The core of a small outer-rotor motor is built from flat sheets stacked to about 10 mm; this is the sheet. From the motor's axis outward: the stack is bonded on an aluminium hub of 37.96 mm diameter, with a lengthwise groove of 1.5 mm radius centred 19.7 mm out, which must stop it turning. Twenty-four coils of 24 turns each, in 0.5 mm wire over 0.2 mm of insulation, are wound in place. Twenty-six magnets turn outside, their inner faces on a 62.2 mm circle, and the air gap should be 0.35 mm. The rotor runs at 800 rpm and gives up to 1.32 N m. With 1,200 motors a year, some 34,000 sheets are needed.

Thirteen pole pairs at 800 rpm take the field through 173 cycles a second, so the core needs thin electrical steel. M270 at 0.35 mm suits; 28 sheets make 9.8 mm. At 34,000 a year a compound die pays, and it cuts bore, key and teeth in one stroke, so they stay true to each other.

The outside is 61.5 mm, which leaves the 0.35 mm gap. Each of the 24 teeth is 3 mm wide. The yoke behind them is 2 mm deep: a tooth's flux splits two ways there, so 1.5 mm would match it. The rest of the depth goes to copper.

Shoes 6.2 mm wide gather the magnets' flux and hold the coils in, and the mouths between them, at least 1.5 mm wide, let the wire pass. The 38 mm bore leaves a thin glue line on the hub. A round key of 1.4 mm radius enters the groove with 0.1 mm to spare.

The part in build123d (millimetres):

```python
"""Lamination."""

from build123d import *

STATOR_KEY_W, STATOR_KEY_H = 3, 0.8
STATOR_D, STATOR_BORE, YOKE_D, SLOTS, TOOTH_W, SHOE_W, SHOE_AT = 61.5, 38, 42, 24, 3, 6.2, 29.4
SHEET = 0.35


def lamination_shape():
    with BuildSketch() as shape:
        Circle(YOKE_D / 2)
        with PolarLocations(SHOE_AT, SLOTS, 180 / SLOTS):
            Rectangle(SHOE_AT - STATOR_BORE / 2, TOOTH_W, align=(Align.MAX, Align.CENTER))
            Rectangle(STATOR_D - 2 * SHOE_AT, SHOE_W, align=(Align.MIN, Align.CENTER))
        Circle(STATOR_D / 2, mode=Mode.INTERSECT)
        Circle(STATOR_BORE / 2, mode=Mode.SUBTRACT)
        with Locations((STATOR_BORE / 2 - STATOR_KEY_H + STATOR_KEY_W / 2, 0)):
            Circle(STATOR_KEY_W / 2 - 0.1)  # key
    return shape.sketch


with BuildPart() as lamination:
    extrude(lamination_shape(), SHEET)

result = lamination.part
```
